The last gear in a robot truck's gearbox drives two couplings, one forward and one aft, on a common axis. Datum is the gear's mid-plane.

It meshes with a 23-tooth gear of module 1, 20 degrees, 10 mm wide, at 30 mm between centres. A ball bearing, 8 x 16 x 5, sits on each side, 6 to 11 mm from the datum; its inner ring is 10.6 mm across. Outside each bearing a coupling with an 8 mm bore takes 8 mm of shaft, and its M4 set screw lands 5.7 mm beyond the bearing. Both set screws are tightened from the same side, through one opening.

Torque is limited to 4.1 N m, and either coupling may take all of it. Speed is up to 5,200 rpm, in both directions, in grease. The housing leaves 41 mm of diameter for the teeth. We build two gearboxes a year.

At 30 mm between centres, module 1 and 23 teeth on the mate, this gear has 37 teeth and is 39 mm over the tips. I cut it on its shaft: with two a year a separate wheel saves nothing, and a key or press joint would be one more thing to slip. It is 42CrMo4, turned, hobbed 10 mm wide with the teeth 0.1 mm thinner for backlash, and hardened on the teeth. The mate's teeth are thinned as much, so the pair has 0.2 mm of backlash.

The tooth force is 4,100 / 18.5 = 220 N, about 60 MPa at the root, so wear decides the hardening, not strength. In the 8 mm shaft the torque makes 41 MPa.

Shoulders of 10.5 mm reach out to 6 mm and touch only the bearings' inner rings. The 8 mm seats follow, and the last 8 mm at each end are eased by 0.1 mm so that the couplings slide on. Each end has a flat 7 mm long and 0.5 deep for the set screw. Both flats face the same way.

The model, in CadQuery:

```python
"""Output gear."""

import math
import cadquery as cq

BEARING_688 = (8, 10.6, 11, 16, 5)
BEARING_W = BEARING_688[4]
CUP_SOCKET = 8
FLAT_DEPTH = 0.5
FLAT_L = 7
MODULE = 1
OUTPUT_TEETH = 37
BACKLASH = 0.1
GEAR_W = 10
GEAR_SHOULDER = 6
GEAR_JOURNAL = GEAR_SHOULDER + BEARING_W


def flank(module, teeth, backlash, r):
    """Half the angle that a 20 degree involute tooth takes up at radius r."""
    pressure, involute = math.radians(20), lambda a: math.tan(a) - a
    base = module * teeth / 2 * math.cos(pressure)
    return (module * math.pi / 2 - backlash) / (module * teeth) + involute(pressure) - involute(math.acos(base / max(r, base)))


def spur_teeth(teeth, start, end):
    """The gaps of a hobbed gear; a tooth stands on +x."""
    pitch = MODULE * teeth / 2
    root, tip = pitch - 1.25 * MODULE, pitch + 1.05 * MODULE
    low = max(root + 0.2, pitch * math.cos(math.radians(20)))

    def spot(r, s):
        angle = s * (math.pi / teeth - flank(MODULE, teeth, BACKLASH, r))
        return (r * math.cos(angle), r * math.sin(angle))

    gap = (
        cq.Workplane("XY", origin=(0, 0, start))
        .moveTo(*spot(root, -1))
        .lineTo(*spot(low, -1))
        .threePointArc(spot((low + tip) / 2, -1), spot(tip, -1))
        .threePointArc((tip, 0), spot(tip, 1))
        .threePointArc(spot((low + tip) / 2, 1), spot(low, 1))
        .lineTo(*spot(root, 1))
        .close()
        .extrude(end - start)
        .val()
    )
    return (
        cq.Workplane("XY")
        .polarArray(0, 180 / teeth, 360, teeth)
        .eachpoint(lambda loc: gap.moved(loc))
    )


def shaft_flat(start, end):
    """For a drive cup's set screw, on +x."""
    return (
        cq.Workplane("XY")
        .box(1 + FLAT_DEPTH, 8, end - start, centered=(False, True, False))
        .translate((4 - FLAT_DEPTH, 0, start))
    )


def tip_radius(teeth):
    return MODULE * (teeth / 2 + 1)


def shaft_end(z):
    """Beyond the bearing's seat the shaft is eased for a drive cup."""
    return [(4, GEAR_JOURNAL), (3.95, GEAR_JOURNAL + 0.1), (3.95, z - 0.4), (3.6, z), (0, z)]


def gear_shaft(teeth, end):
    """A gear cut on its shaft; end carries the profile on from the two bearing seats."""
    half = [
        (tip_radius(teeth), GEAR_W / 2),
        (5.25, GEAR_W / 2),
        (5.25, GEAR_SHOULDER),
        (4, GEAR_SHOULDER),
    ] + end
    return [(r, -z) for r, z in half[::-1]] + half


OUTPUT_END = GEAR_JOURNAL + CUP_SOCKET
OUTPUT_GEAR = gear_shaft(OUTPUT_TEETH, shaft_end(OUTPUT_END))

flat = shaft_flat(OUTPUT_END - FLAT_L, OUTPUT_END)

gear = (
    cq.Workplane("XZ")
    .polyline(OUTPUT_GEAR)
    .close()
    .revolve(360, (0, 0), (0, 1))
    .cut(spur_teeth(OUTPUT_TEETH, -GEAR_W / 2, GEAR_W / 2))
    .cut(flat)
    .cut(flat.mirror("XY"))
)

result = gear
```
